- One of two blades on a drone rotor that turns anticlockwise seen from above. The pair must lift 0.61 N at 8,900 rpm, and be strong enough for 1.5 N; top speed is 12,800 rpm.
- Little power to spare: flight time depends on this part.
- Pivot: a shoulder screw, 5 mm from the rotor's axis, parallel to it. Shoulder 2.8 mm across and 2.45 mm high, head 5.4 mm, on a flat metal face.
- The blade swings freely on it, for folding and to give way in a knock. Its fellow's pivot is 10 mm away.
- The next rotor's axis is 119 mm away; the two discs should not overlap noticeably in plan.
- Grass, dust, dry weather.
- 2,000,000 a year.

A large disc saves hover power, so the blade fills the spacing: 54.7 mm from pivot to tip, for a disc of 119.4 mm. It is moulded in PA6-GF30, stiff enough to be thin and tough in a knock.

The eye is 6.4 mm across with a 3 mm bore and 2.3 mm high, which leaves 0.15 mm under the screw's head, so the blade stays free. At 12,800 rpm about 0.9 g, centred 27 mm out, pulls with 44 N. The eye's two sides have 2 x 1.7 x 2.3 = 7.8 mm²: 5.6 MPa.

The chord is widest, 14.9 mm in plan, at about a third of the radius, and narrows to the tip. Pitch falls from 18° to 10° as the speed rises outward. At three quarters of the radius it is 12.8°; the inflow of 4.7 m/s against 42 m/s takes 6.4°, which leaves about 6° of attack.

Thickness falls from 1.6 mm near the root to 0.5 mm at the tip, with edges of 0.3 mm.

CAD program (CadQuery, mm):

```python
"""Blade CCW."""

import math
import cadquery as cq

SIDES = (-1, 1)
DRAFT = 0.7
EYE_D = 6.4
EYE_H = 2.3
EYE_BORE = 3
EDGE_T, AEROFOIL = 0.3, [(0, 0), (0.035, 0.65), (0.3, 1), (0.75, 0.92), (0.93, 0.58), (1, 0)]  # shares of the chord from its leading edge, and of the thickness
BLADE = [(0.6, 2.9, -2.9, 1.15, 0, 1.9, 0), (4, 3.9, -5.2, 1.3, 6, 1.6, 0.1), (8, 5.4, -6.9, 1.75, 12, 1.45, 0.35), (12, 6.5, -7.9, 2, 16, 1.3, 0.55), (16, 6.6, -8.3, 2.1, 18, 1.25, 0.65),
         (21, 6.3, -8.3, 2.1, 18, 1.2, 0.7), (27, 5.8, -7.9, 2.1, 17, 1.15, 0.65), (33, 5.2, -7.2, 2.1, 15, 1.1, 0.6), (39, 4.6, -6.3, 2.1, 13, 1.05, 0.5),
         (45, 4, -5.2, 2.1, 11.5, 1, 0.35), (50, 3.5, -4.1, 2.1, 10, 0.95, 0.2), (52.5, 3.2, -3, 2.1, 10, 0.9, 0.1), (54, 2.7, -1.6, 2.2, 10, 0.75, 0.05), (54.7, 1.9, 0, 2.3, 10, 0.5, 0)]


def lean(height, angle=DRAFT):
    return abs(height) * math.tan(math.radians(angle))


def blade_face(row, side):
    """Points (y, z) from the leading to the trailing edge: on a section's upper face (side 1), its lower one (-1) or its camber line (0)."""
    _, lead, trail, z, pitch, thick, camber = row
    rise = lean(lead - trail, pitch)
    return [(lead + (trail - lead) * u, z + (0.5 - u) * rise + 4 * camber * u * (1 - u) + side * (EDGE_T + (thick - EDGE_T) * share) / 2) for u, share in AEROFOIL]


sections = []
for row in BLADE:
    lower, upper = [blade_face(row, side) for side in SIDES]
    section = (
        cq.Workplane("YZ", origin=(row[0], 0, 0))
        .spline(upper)
        .lineTo(*lower[-1])
        .spline(lower[::-1])
        .close()
    )
    sections.append(section.val())

blade = (
    cq.Workplane(obj=cq.Solid.makeLoft(sections))
    .union(cq.Workplane("XY").circle(EYE_D / 2).extrude(EYE_H))
    .cut(cq.Workplane("XY").circle(EYE_BORE / 2).extrude(2 * EYE_H, both=True))
)

result = blade
```
